In a ratchet puller, two drive fingers have to drop into two wheels at the same moment. The part wanted here joins them and is their pivot.

It turns on a fixed sleeve, 10 mm outside and 43 mm long, between the faces of a fork. From the fork's mid-plane, the fingers' inner faces stand at 14 mm on each side; each finger is 5 mm thick. Their holes are 14.2 mm round with two flats 12.6 mm apart. Against the inner face of the far finger lies a loose plate, 2 mm thick with a 14.3 mm hole. It must turn freely but not wander along. A spring hook moves round in that plate, no closer than 12.5 mm to the axis.

The fingers push with 8.8 kN in all, and one may briefly take the whole of it. The pivot is greased, with some grit. Yearly need: 50,000.

Both fingers must share one angle, so one piece keys them: a tube 14 mm across, with flats 12.4 mm apart at each end and round shoulders 28 mm apart between them. It is cold formed in C10C, soft enough for its ends to be staked over the fingers. The staked lips, 0.6 mm wide and 2 mm high, bring it to 42 mm, which leaves 1 mm in the fork.

A collar 19 mm across and 8 mm long stands 2.3 mm from the far finger, so the loose plate has 0.3 mm of play. Its 9.5 mm radius keeps clear of the spring's hook.

The bore is 10.3 mm. At the flats the wall is down to about 1 mm, but there it is backed by the sleeve. One finger taking 8.8 kN on 5 × 12.4 mm presses with 142 MPa; on the sleeve, 42 × 10 mm, the pressure averages about 21 MPa.

CAD program (CadQuery, mm):

```python
"""Cross tube."""

import math

import cadquery as cq

PLAY = 0.3
WHEEL_T = 5
BARREL_L = 28
LIP_H = 2
TUBE_D, COLLAR_D, COLLAR_L = 14, 19, 8
TUBE_KEY = (TUBE_D, 12.4)
TUBE_LIP = 0.6
TUBE_BORE = 10.3
SELECTOR_T = 2
COLLAR_AT = SELECTOR_T + PLAY - BARREL_L / 2


def flatted(key, z, length, larger=0):
    """A round with flats; key is its diameter and its width along x."""
    d, x = (size + larger for size in key)
    y = math.sqrt(d**2 - x**2)
    return (
        cq.Workplane("XY", origin=(0, 0, z))
        .moveTo(x / 2, -y / 2)
        .lineTo(x / 2, y / 2)
        .threePointArc((0, d / 2), (-x / 2, y / 2))
        .lineTo(-x / 2, -y / 2)
        .threePointArc((0, -d / 2), (x / 2, -y / 2))
        .close()
        .extrude(length)
    )


def keyed_hub(key, lip, shoulders):
    """A bar with flats that key two plates in phase; its ends are staked over them."""
    end = BARREL_L / 2 + WHEEL_T
    barrel = (
        cq.Workplane("XY", origin=(0, 0, shoulders[0]))
        .circle(key[0] / 2)
        .extrude(shoulders[1] - shoulders[0])
    )
    return (
        flatted(key, -end, 2 * end)
        .union(barrel)
        .union(flatted(key, end, LIP_H, 2 * lip))
        .union(flatted(key, -end - LIP_H, LIP_H, 2 * lip))
    )


collar = cq.Workplane("XY", origin=(0, 0, COLLAR_AT)).circle(COLLAR_D / 2).extrude(COLLAR_L)
bore = cq.Workplane("XY").circle(TUBE_BORE / 2).extrude(BARREL_L, both=True)

result = (
    keyed_hub(TUBE_KEY, TUBE_LIP, (-BARREL_L / 2, BARREL_L / 2))
    .union(collar)
    .cut(bore)
)
```
